- Job: carry the steered drive unit of a 24 V stacker, and hang ballast beside its wheel.
- Datum: steering axis; y points back to the bulkhead, whose face is at y = 190. Two gussets stand below at x = ±200.
- The skirt round it is 870 mm wide inside, its front at y = -180, with R100 corners.
- On top: a steering bed of 504 x 320 mm on 5 mm of resin, held by eight M12 screws at (±185, ±75) and (±110, ±140).
- Through the middle: a gearbox neck of 236 mm diameter that turns, and two fixed 16 mm stop pins at radius 142, ±123.4° from the x axis. A lobe of the gearbox, 74 mm in radius and centred 86 mm off the axis, turns 4 mm under the plate and meets the pins.
- Below: 71 kg of ballast each side, on M16 bolts at x = ±262 and ±372, y = -28.
- Cable bundles rise on both sides near the bulkhead.
- Worst load: 14.3 kN upwards on the axis, together with the drive's peak push of 5 kN along the floor, 312 mm below the plate's middle.
- Yearly need: 20.

The plate is a shelf welded to the bulkhead, with the wheel's force at its middle. I use 19.05 mm S355, laser-cut, so that the M12 and M16 screws find threads in the plate itself.

The 244 mm opening leaves 4 mm round the turning neck. Two notches, 22 mm wide, run out from it and leave 3 mm round the stop pins.

Behind the opening, two windows of 140 x 88 mm let the cables up, with 20 mm corner radii. Beyond the opening they leave 590 mm of plate across the truck, which is the most stressed row. Level with the opening as little as 440 mm is left, but there the bed screwed on top shares the load. With 14.3 kN at up to 150 mm and 5 kN at 312 mm, a section of 590 x 19.05 mm sees about 104 MPa even if the gussets carry nothing, against a yield of 345 MPa. The gussets are there for stiffness. Their inner faces come within 2.7 mm of the M12 holes at x = ±185, where an unbroken fillet weld would run into the threads, so the welds on that side stop 10 mm short of each hole and start again beyond it.

Bare laser-cut edges in the windows would chafe the cables, so I break these edges by 1 mm on both faces. After painting, and before any cable goes in, the windows are lined all round with self-adhesive EPDM rubber strip, 19 mm wide and 2 mm thick, which covers the broken edges too. Each window takes about 420 mm of it, and keeps 136 x 84 mm for the cables.

The top isn't machined, since the resin makes up for weld distortion. The front corners follow the skirt's 100 mm radius, so one weld runs right round.

The model, in build123d:

```python
"""Drive plate."""

from math import acos, degrees
from build123d import *

GAUGE = 3.04
THICK = 19.05
GAP = GAUGE  # the room round a stop pin
SIDES = (-1, 1)


def pair(u, v):
    return [(-u, v), (u, v)]


def corners(u, v, centre=(0, 0)):
    return [(centre[0] + i * u, centre[1] + j * v) for j in SIDES for i in SIDES]


def around(centre, points):
    return [(centre[0] + u, centre[1] + v) for u, v in points]


HALF, CORNER = 435, 100
NOSE = 370
DRIVE_Y = 180
RISER_X = (270, 410)
RISER_Y = (262, 350)
RISER_BREAK = 1  # on the edges of the cable windows, which are then lined with 2 of rubber
NOSE_WEIGHT_AT = pair(317, 152)
NOSE_WEIGHT_BOLTS = pair(55, 0)
BED_BOLTS = corners(185, 75) + corners(110, 140)  # the gussets' inner welds stop 10 short of each of the first four
NECK_HOLE = 244
LAYSHAFT_X = 86
LOBE_R = 74
STEER_LOCK, LOCK_PIN_R, LOCK_PIN_D = 92, 142, 16  # the gearbox meets a pin 2 degrees past the controller's limit
LOCK_PIN_ANGLE = STEER_LOCK + degrees(acos((LOCK_PIN_R ** 2 + LAYSHAFT_X ** 2 - (LOBE_R + LOCK_PIN_D / 2) ** 2) / (2 * LOCK_PIN_R * LAYSHAFT_X)))
AXES = {"x": (1, 0, 0), "y": (0, 1, 0), "z": (0, 0, 1)}
CUT = Mode.SUBTRACT


def spot(axis, along, at):
    """The point that lies so far along an axis; at holds its other two coordinates, in order."""
    k = "xyz".index(axis)
    return (*at[:k], along, *at[k:])


def block(x, y, z, r=0, along=Axis.Z, mode=Mode.ADD):
    """A box between pairs of coordinates; a single number is a size about zero. Edges along one axis are rounded."""
    x, y, z = (sorted(v) if isinstance(v, tuple) else (-v / 2, v / 2) for v in (x, y, z))
    solid = Solid.make_box(x[1] - x[0], y[1] - y[0], z[1] - z[0], Plane((x[0], y[0], z[0])))
    add(solid.fillet(r, solid.edges().filter_by(along)) if r else solid, mode=mode)


def rounds(d, axis, span, at=((0, 0),), mode=Mode.ADD):
    """Cylinders along an axis."""
    low, high = sorted(span)
    add([Solid.make_cylinder(d / 2, high - low, Plane(spot(axis, low, p), z_dir=AXES[axis])) for p in at], mode=mode)


def holes(d, axis, span, at=((0, 0),)):
    rounds(d, axis, span, at, CUT)


def outline(points):
    """A face through (u, v) corners; a third number rounds that corner."""
    face = Face(Wire.make_polygon([p[:2] for p in points]))
    for u, v, r in (p for p in points if len(p) > 2 and p[2]):
        face = face.fillet_2d(r, [min(face.vertices(), key=lambda c: (c.X - u) ** 2 + (c.Y - v) ** 2)])
    return face if face.normal_at().Z > 0 else -face


def prism(face, axis, span, mode=Mode.ADD):
    """A face extruded along an axis; it is drawn in the other two coordinates, in order."""
    plane = {"x": Plane.YZ.offset(span[0]), "y": Plane.XZ.offset(-span[0]), "z": Plane.XY.offset(span[0])}[axis]
    extrude(plane * face, span[1] - span[0], dir=AXES[axis], mode=mode)


def bow(half, front, end, r):
    return outline([(-half, end), (-half, front, r), (half, front, r), (half, end)])


def neck_opening(span):
    """Passes the gearbox's neck, with a notch for each steering stop."""
    holes(NECK_HOLE, "z", span)
    for side in SIDES:
        with Locations(Rot(0, 0, side * LOCK_PIN_ANGLE)):
            block((0, LOCK_PIN_R + LOCK_PIN_D / 2 + GAP), LOCK_PIN_D + 2 * GAP, span, 10, mode=CUT)


with BuildPart() as part:
    prism(bow(HALF, -DRIVE_Y, NOSE - DRIVE_Y, CORNER), "z", (-THICK, 0))
    neck_opening((-THICK, 0))
    for side in SIDES:
        block(tuple(side * x for x in RISER_X), tuple(y - DRIVE_Y for y in RISER_Y), (-THICK, 0), 20, mode=CUT)
    on_rim = lambda p: RISER_X[0] - 1 < abs(p.X) < RISER_X[1] + 1 and p.Y > 0 and abs(p.Z + THICK / 2) > 1  # leaves out the upright edges
    chamfer([edge for edge in part.edges() if on_rim(edge.center())], RISER_BREAK)
    holes(12, "z", (-THICK, 0), BED_BOLTS)
    holes(16, "z", (-THICK, 0), [p for x, y in NOSE_WEIGHT_AT for p in around((x, y - DRIVE_Y), NOSE_WEIGHT_BOLTS)])

result = part.part
```
